On a welding robot the wire feeder sits at welding potential, up to about 100 V, and the arm below is earthed. Keep the two apart where they are bolted together.

Datum: the joint's centre line, at the elbow axis; x forward. Below lies an earthed steel carrier, flat for 52 mm each side of the centre, its edges then curving down. Above stands the feeder's steel channel, from x -345 to -85, flat for 54 mm each side, its edges then curving up. Four M8 screws clamp them at x -108 and -310, y ±25. Each wears an insulating bush with a 10 mm neck that reaches 2 mm below the channel's underside.

The joint must stay tight while the feeder tugs with 200 N, near hot spatter. Your part may not show beyond the 120 mm width of its neighbours. 1,000 a year.

A clamped joint needs an insulator that doesn't creep or soften, which rules out most soft plastics beside hot spatter. Phenolic laminate does both jobs. At 3 mm it is ample for 100 V, and thick enough for the bushes' necks to enter it by 2 mm, so the screws can't touch the channel.

The sheet is 116 mm wide. It covers the channel's flat floor with 4 mm to spare on each side, and ends where both steel edges already curve away from it. It still stays inside the neighbours' 120 mm. In front it runs 5 mm past the channel, to x -80; at the back it ends level with it.

The four holes are 11 mm, to clear the necks. Outline and holes are milled from sheet, with 4 mm corners. No tool of its own is needed for such a plain shape.

CAD program (FreeCAD, mm):

```python
"""Feeder insulator."""

import FreeCAD as App
import Part
from FreeCAD import Vector

CLEARANCE = {4: 4.5, 5: 5.5, 6: 6.6, 8: 9, 10: 11, 12: 13.5, 16: 17.5, 20: 22}

CARRIER_SEAT = 104
CARRIER_SHEET = 4
CARRIER_BACK = -345
CARRIER_WIDTH = 120
SLOTTED_FRONT = -85
CARRIER_TOP = CARRIER_SEAT + CARRIER_SHEET
LAMINATE, SHOULDER_BUSH = 3, (10, 18, 2)  # they part the feeder from the arm's earth: the plate; the bush's neck, head and its thickness
SLOTTED_BOLTS = [(x, y) for x in (-108, -310) for y in (-25, 25)]

half = CARRIER_WIDTH / 2 - 2
insulator = Part.makeBox(SLOTTED_FRONT + 5 - CARRIER_BACK, 2 * half, LAMINATE, Vector(CARRIER_BACK, -half, CARRIER_TOP))
corners = [e for e in insulator.Edges if abs(e.Length - LAMINATE) < 1e-6]
insulator = insulator.makeFillet(4, corners)

holes = [
    Part.makeCylinder(CLEARANCE[SHOULDER_BUSH[0]] / 2, LAMINATE + 1, Vector(x, y, CARRIER_TOP - 0.5))
    for x, y in SLOTTED_BOLTS
]
insulator = insulator.cut(holes)

result = insulator
Part.show(result)
```
